A drone motor's shaft carries the bell and propeller in two small bearings. Heights are from its lower end.
- Bearings: 4 mm bore, at 0 to 4 mm and 6.6 to 10.6 mm; the shaft must slide in.
- An M3 × 5 screw from below, through a 0.6 mm bush, holds the shaft in.
- A rubber ring and shim on the upper bearing need a face to press on at 12.2 mm.
- Bell cap: 5.00 mm bore, from 13.0 to 18.0 mm, fixed to the shaft and held up against the nut's pull.
- Propeller: 5 mm bore, from 18.0 to 25.7 mm. Above it is an M5 × 0.8 nut, 6.8 mm tall, with a nylon ring at 30.7 to 32.1 mm that must grip a full turn.
- Clamping 750 N, thrust 14 N; in a crash 200 N sideways at 32.5 mm, without bending.
- Outdoors, light; 20,000 a year.

The crash decides the steel. 200 N acts 23.9 mm above the upper bearing's centre, so the journal sees 4.8 N m. At 3.99 mm with a 2.5 mm bore its section modulus is 5.3 mm³, giving 910 MPa. 420 stainless hardened to 45 HRC yields near 1,100 MPa and stands damp. The bore saves mass and costs only about 15 % of the bending strength.

A 6.8 mm collar, 0.8 mm thick, does two jobs: its top holds the cap against the nut, and its underside presses the rubber ring. A 0.5 mm fillet eases the corner below it. The cap's seat is 5.03 mm for a press fit; above it the shaft drops to 4.97 mm so that propellers slide on.

The thread ends at 32 mm with a 0.4 mm nose, which leaves 0.9 mm of full thread in the nylon. The M3 thread is 6.5 mm deep. The shaft is turned and threaded soft, hardened, then ground on the journal and press seat.

CAD program (FreeCAD, mm):

```python
"""Shaft."""

import FreeCAD as App
import Part
from FreeCAD import Vector

LEAD_IN = 0.3
EDGE = 0.2
BEARING_BORE = 4
LOWER_BEARING_Z = 2.5
RING_Z = 5.1
RING_H = 8.5
CAP_Z = RING_Z + RING_H
SEAT_H = 6.9
CEILING_H = 1.9
SEAT_Z = CAP_Z + SEAT_H
PROP_THREAD = 5
SHAFT_OUT = 14
NOSE = 0.4
JOURNAL_D, PRESS_D, PILOT_D = BEARING_BORE - 0.01, PROP_THREAD + 0.03, PROP_THREAD - 0.03
COLLAR_D, COLLAR_H, COLLAR_FILLET, SHAFT_BORE = 6.8, 0.8, 0.5, 2.5  # the collar takes the nut's pull
THREAD_L = 8.5
SCREW_THREAD = 3
TAP_L = 6.5
SHAFT_Z = LOWER_BEARING_Z
COLLAR_TOP = CAP_Z + CEILING_H - SHAFT_Z
PRESS_TOP = SEAT_Z - SHAFT_Z - 2 * EDGE
SHAFT_L = SEAT_Z + SHAFT_OUT - SHAFT_Z

journal, press, pilot, thread, hole = JOURNAL_D / 2, PRESS_D / 2, PILOT_D / 2, PROP_THREAD / 2, SHAFT_BORE / 2
collar_z = COLLAR_TOP - COLLAR_H

lower = Part.makePolygon([Vector(x, 0, z) for x, z in (
    (SCREW_THREAD / 2, 0), (journal - EDGE / 2, 0), (journal, LEAD_IN), (journal, collar_z - COLLAR_FILLET))])

# fillet under the collar
bulge = COLLAR_FILLET * (1 - 0.5 ** 0.5)
fillet = Part.Arc(
    Vector(journal, 0, collar_z - COLLAR_FILLET),
    Vector(journal + bulge, 0, collar_z - bulge),
    Vector(journal + COLLAR_FILLET, 0, collar_z)).toShape()

upper = Part.makePolygon([Vector(x, 0, z) for x, z in (
    (journal + COLLAR_FILLET, collar_z), (COLLAR_D / 2, collar_z), (COLLAR_D / 2, COLLAR_TOP),
    (press, COLLAR_TOP), (press, PRESS_TOP - LEAD_IN),
    (pilot, PRESS_TOP), (pilot, SHAFT_L - THREAD_L), (thread, SHAFT_L - THREAD_L), (thread, SHAFT_L - NOSE),
    (thread - NOSE, SHAFT_L), (hole + EDGE, SHAFT_L), (hole, SHAFT_L - EDGE), (hole, TAP_L),
    (SCREW_THREAD / 2, TAP_L), (SCREW_THREAD / 2, 0))])

half = Part.Face(Part.Wire(lower.Edges + [fillet] + upper.Edges))
shaft = half.revolve(Vector(0, 0, 0), Vector(0, 0, 1), 360)

result = shaft
Part.show(result)
```
